Please design the underside of a field drone's hull. Datum: hull centre at seam height, x forward, z up.

- The upper shell meets yours on the plane z = 0 and will follow your outline.
- Six arm sockets, 40 mm across, lie in that plane at 30°, 90° and every 60° on, from 145 to 305 mm out. The shell is bonded round them; their last 10 mm are threaded and stay free.
- The metal frame carries all arm loads. It reaches 187 mm out along each socket and 26 mm below the seam.
- A keel plate, x −166 to 207 and y ±90, lies on your floor at z −145.4.
- A hatch, 354 × 140 mm with R25 corners, centred at x 20, fills the floor from below.
- Four 10 mm spacers (x ±85, y ±82) and two 8 mm drain pipes (x −45, y ±78) pass through.

It sheds rain and air stream. Stay within 750 × 620 mm. We need 60 a year.

Since the frame takes the arms, this is a skin, and it can be light. I choose PC-ABS with a 1.6 mm wall. Sixty a year suits thermoforming over a raised tool, with the edge and the openings routed afterwards.

The tool decides the shape. The hull is widest at the seam and closes in below it, so the shell lifts off without undercuts. The belly is cut flat, which gives the keel plate a plane to be bonded to.

Half-round stubs reach out along the sockets. Their 40.2 mm inside leaves 0.1 mm for glue all round, and they stop at 294 mm, 1 mm short of the threads. The edge lies 0.07 mm under the seam plane, which is this shell's half of the bond line.

The hatch opening is 0.5 mm larger than the hatch on every side. Spacers pass through 11 mm holes, so their bolts never clamp the plastic, and the pipes through 8.4 mm holes.

CAD program (CadQuery, mm):

```python
"""Lower shell. z = 0 is the ground the drone stands on; the brief's datum, at seam height, lies at z = 488."""

import math
import cadquery as cq

waist = 488  # height of the arm roots and of the seam between the shells
arm_angles = [30 + 60 * k for k in range(6)]
wall, bond_line = 1.6, 0.14
belly = 341
hull_rows = [  # x, half width, keel, crown
    (-310, 5, 484, 494), (-305, 21, 472, 503), (-293, 40, 455, 512), (-268, 66, 428, 523), (-235, 91, 394, 536),
    (-195, 114, 354, 550), (-150, 128, 334, 562), (-90, 136, 330, 568), (0, 140, 330, 571), (100, 140, 330, 571),
    (185, 133, 334, 565), (235, 115, 350, 556), (280, 85, 392, 545), (318, 54, 431, 531), (345, 31, 461, 515),
    (360, 16, 477, 502), (365, 5, 485, 493)]
hull_section = [  # shares of the half width and of the depth or height, from the keel to the crown
    (0, -1), (0.3, -0.997), (0.57, -0.97), (0.73, -0.87), (0.84, -0.65), (0.925, -0.38), (0.978, -0.14), (1, 0),
    (0.975, 0.23), (0.925, 0.46), (0.81, 0.68), (0.61, 0.85), (0.33, 0.96), (0, 1)]
wing_rows = [  # y, leading edge, trailing edge, half thickness
    (70, 235, -205, 46), (100, 212, -182, 43), (130, 175, -148, 39), (155, 124, -110, 36), (185, 78, -74, 33),
    (215, 48, -48, 29), (242, 32, -32, 26), (264, 24, -24, 23), (282, 17, -17, 17)]
wing_blend, stub_blend = 10, 5
stub_root, stub_end = 195, 294
stub_root_d, stub_d = 52, 43.4
hatch_x = 20
hatch_size = (354, 140)
hatch_corner = 25
hatch_gap = 0.5
spacer_hole = 11
pillar_x = 85
pillar_y = 82
pipe_x = -45
pipe_y = 78
pipe_hole = 8.4


def polar(radius, angle):
    return radius * math.cos(math.radians(angle)), radius * math.sin(math.radians(angle))


def even(rows, count):
    """Rows at even steps, on curves that pass through the given rows and never overshoot them."""
    steps = [math.dist(a, b) for a, b in zip(rows, rows[1:])]
    rates = [[(v - u) / h for u, v in zip(a, b)] for a, b, h in zip(rows, rows[1:], steps)]
    slopes = [rates[0], *([2 * p * q / (p + q) if p * q > 0 else 0 for p, q in zip(a, b)] for a, b in zip(rates, rates[1:])), rates[-1]]
    out = []
    for i in range(count):
        s, k = i * sum(steps) / (count - 1), 0
        while k < len(steps) - 1 and s > steps[k]:
            s, k = s - steps[k], k + 1
        t, h = s / steps[k], steps[k]
        out.append([(1 + 2 * t) * (1 - t) ** 2 * a + t * (1 - t) ** 2 * h * p + t * t * (3 - 2 * t) * b + t * t * (t - 1) * h * q
                    for a, b, p, q in zip(rows[k], rows[k + 1], slopes[k], slopes[k + 1])])
    return out


def skin(rings, inset, axis):
    """A smooth solid through rings of points that stand along axis, drawn in by inset square to its surface."""
    wires, last = [], len(rings) - 1
    for i, ring in enumerate(rings):
        before, after = rings[max(i - 1, 0)], rings[min(i + 1, last)]
        inward = [(b - a).cross(ring[(j + 1) % len(ring)] - ring[j - 1]).normalized() for j, (a, b) in enumerate(zip(before, after))]
        if i in (0, last):
            inward = [n - axis * (n - inward[0]).dot(axis) for n in inward]
        points = [p + n * inset for p, n in zip(ring, inward)]
        edge = cq.Edge.makeSpline(points, periodic=True, parameters=list(range(len(ring) + 1)))
        wires.append(cq.Wire.assembleEdges([edge]))
    return cq.Solid.makeLoft(wires)


def fuselage(inset=0):
    section = hull_section + [(-u, v) for u, v in hull_section[-2:0:-1]]
    rings = [[cq.Vector(x, half * u, waist + v * (crown - waist if v > 0 else waist - keel)) for u, v in section]
             for x, half, keel, crown in even(hull_rows, 36)]
    return skin(rings, inset, cq.Vector(1, 0, 0))


def wing(side, inset=0):
    circle = [polar(1, 90 - 15 * side * k) for k in range(24)]
    rings = [[cq.Vector((front + rear + (front - rear) * u) / 2, side * y, waist + thick * v) for u, v in circle]
             for y, front, rear, thick in even(wing_rows, 16)]
    return skin(rings, inset, cq.Vector(0, 1, 0))


def hull(inset=0, stub_extra=0):
    """Fuselage, wings and arm stubs as one solid; with an inset, the room inside."""
    r, end = stub_d / 2 - inset, stub_end + stub_extra
    stub = (
        cq.Workplane("XZ")
        .moveTo(stub_root, 0)
        .lineTo(end, 0)
        .lineTo(end, r)
        .lineTo(stub_end - 20, r)
        .tangentArcPoint((stub_root, stub_root_d / 2 - inset), relative=False)
        .close()
        .revolve(360, (0, 0, 0), (1, 0, 0))
    )
    stubs = [stub.rotate((0, 0, 0), (0, 0, 1), angle).translate((0, 0, waist)).val() for angle in arm_angles if angle % 90]
    body = (
        cq.Workplane(obj=fuselage(inset))
        .union(cq.Workplane().newObject([wing(1, inset), wing(-1, inset)]))
        .edges()
        .filter(lambda e: e.Length() > 500 and 90 < abs(e.positionAt(0.5).y) < 140)
        .fillet(wing_blend + inset)
        .union(cq.Workplane().newObject(stubs))
        .edges()
        .filter(lambda e: e.geomType() == "BSPLINE" and 100 < e.Length() < 200 and 90 < abs(e.positionAt(0.5).y) < 140)
        .fillet(stub_blend + inset)
    )
    for side in (1, -1):
        root = cq.Plane((0, side * stub_root, waist), (1, 0, 1), (0, side, 0))
        body = body.union(cq.Workplane(root).circle(r).extrude(end - stub_root))
    below = cq.Workplane("XY", origin=(0, 0, belly + inset)).rect(1000, 1000).extrude(-200)
    return body.cut(below)


def half_shell():
    """The shell below the bond line."""
    above = cq.Workplane("XY", origin=(0, 0, waist - bond_line / 2)).rect(1000, 1000).extrude(200)
    return hull().cut(above).cut(hull(wall, wall))


pipe_spots = [(pipe_x, pipe_y), (pipe_x, -pipe_y)]

opening = (
    cq.Workplane("XY", origin=(hatch_x, 0, belly))
    .box(hatch_size[0] + 2 * hatch_gap, hatch_size[1] + 2 * hatch_gap, 4 * wall)
    .edges("|Z")
    .fillet(hatch_corner + hatch_gap)
)
shell = (
    half_shell()
    .cut(opening)
    .copyWorkplane(cq.Workplane("XY", origin=(0, 0, belly + wall)))
    .rarray(2 * pillar_x, 2 * pillar_y, 2, 2)
    .hole(spacer_hole, 2 * wall)
    .pushPoints(pipe_spots)
    .hole(pipe_hole, 2 * wall)
)

result = shell
```
